- Guides the air from an 860 mm pushing fan into a charge cooler, and carries the ring round the blades. Depths run rearward from the cooler frame's front; other sizes are from the fan's axis.
- Frame: side panels 916 mm apart inside. Their rear flanges lie at depth 200 and reach 490 mm out, with M8 bolts at ±477 across and ±176 and ±528 in height. The fan guard shares these bolts.
- Ring: 884 mm outside, about 3 kg.
- Cooler core: 760 wide, 1216 high, depth 25 to 105. M8 threads in its top and bottom at depth 65, ±120 across.
- Cooler tanks: beside the core from 380 to 452 mm out, depth 20 to 110. The near one continues past the core's top, the far one past its bottom.
- Air must not slip round the core.
- 60 a year, indoors.

All the fan's air has to go through the core, so the space between them must be closed. The frame's panels and the cooler's tanks close the sides, with sponge strip in the narrow slots between them. The shroud adds only a rear wall, a top and a bottom: one DC01 sheet of 1.9 mm, laser-cut, with two bends. At 60 a year this needs no tool of its own.

Top and bottom lie directly on the core's 1216 mm height and are bolted to it at four points. They are 910 mm wide, which leaves 3 mm to each panel for fitting. The rear wall widens to 980 mm to cover the frame's flanges and take their eight bolts.

The wall stands 95 mm behind the core. In that depth the air spreads from the 884 mm round opening to the core's corners.

Where a tank passes the top on one side and the bottom on the other, a notch leaves 3 mm round it.

Sheet alone would let air slip round the core. Each tank stands 6 mm off its panel over the full height, its other end stops 8 mm short of the shroud, and the 3 mm gaps would be open too: about 170 cm² in all, nearly 2% of the core's face. So all of them are sealed. Self-adhesive silicone sponge strip, 20 mm wide, runs along the tanks' rear edges. On the panels it is 10 mm thick and is squeezed to 6 mm as they are fitted. On the shroud, at the tanks' other ends, it is 12 mm thick and is squeezed to 8 mm; it meets the tanks only in the last 20 mm as the shroud slides on, and soapy water eases it over their edges. Once the shroud is bolted to the core, a bead of silicone sealant fills the 3 mm gaps.

The part in CadQuery (millimetres):

```python
"""Fan shroud."""

import cadquery as cq

T19 = 1.9
CLEAR = {4: 4.5, 5: 5.5, 6: 6.6, 8: 9, 10: 11, 12: 13.5, 16: 17.5, 24: 26}  # clearance holes
BOTH = (-1, 1)

CORE_H, WEB_Y, FRAME_Y = 610, 458, 490  # half height; inside of the side panels; edge of their flanges
COOLER_DEPTH = 200
FAN_D = 860
FAN_RING_D = FAN_D + 24

back = COOLER_DEPTH + T19
width = 2 * (WEB_Y - 3)  # the gap of 3 to each panel is filled with sealant

# bent sheet, open to the front and sides
inside = (
    cq.Workplane("XY", origin=(20, 0, 0))
    .box(COOLER_DEPTH - 20, width, 2 * (CORE_H - T19), centered=(False, True, True))
    .edges("|Y and >X")
    .fillet(T19)
)
shroud = (
    cq.Workplane("XY", origin=(20, 0, 0))
    .box(back - 20, width, 2 * CORE_H, centered=(False, True, True))
    .edges("|Y and >X")
    .fillet(2 * T19)
    .cut(inside)
)

# back panel, out to the edges of the frame's flanges
shroud = shroud.union(
    cq.Workplane("YZ", origin=(COOLER_DEPTH, 0, 0)).rect(2 * FRAME_Y, 1200).extrude(T19)
)

for s in BOTH:  # round the charge cooler's tanks
    shroud = shroud.cut(
        cq.Workplane("XY")
        .box(113, WEB_Y - 377, CORE_H - 600)
        .translate((113 / 2, s * (377 + WEB_Y) / 2, -s * (600 + CORE_H) / 2))
    )

# fan opening and frame holes
shroud = shroud.cut(
    cq.Workplane("YZ", origin=(COOLER_DEPTH, 0, 0)).circle(FAN_RING_D / 2).extrude(T19)
)
shroud = shroud.cut(
    cq.Workplane("YZ", origin=(COOLER_DEPTH, 0, 0))
    .rarray(2 * 477, 352, 2, 4)
    .circle(CLEAR[8] / 2)
    .extrude(T19)
)

# core bolts, through both flanges
shroud = shroud.cut(
    cq.Workplane("XY")
    .pushPoints([(65, y) for y in (-120, 120)])
    .circle(CLEAR[8] / 2)
    .extrude(CORE_H, both=True)
)

result = shroud
```
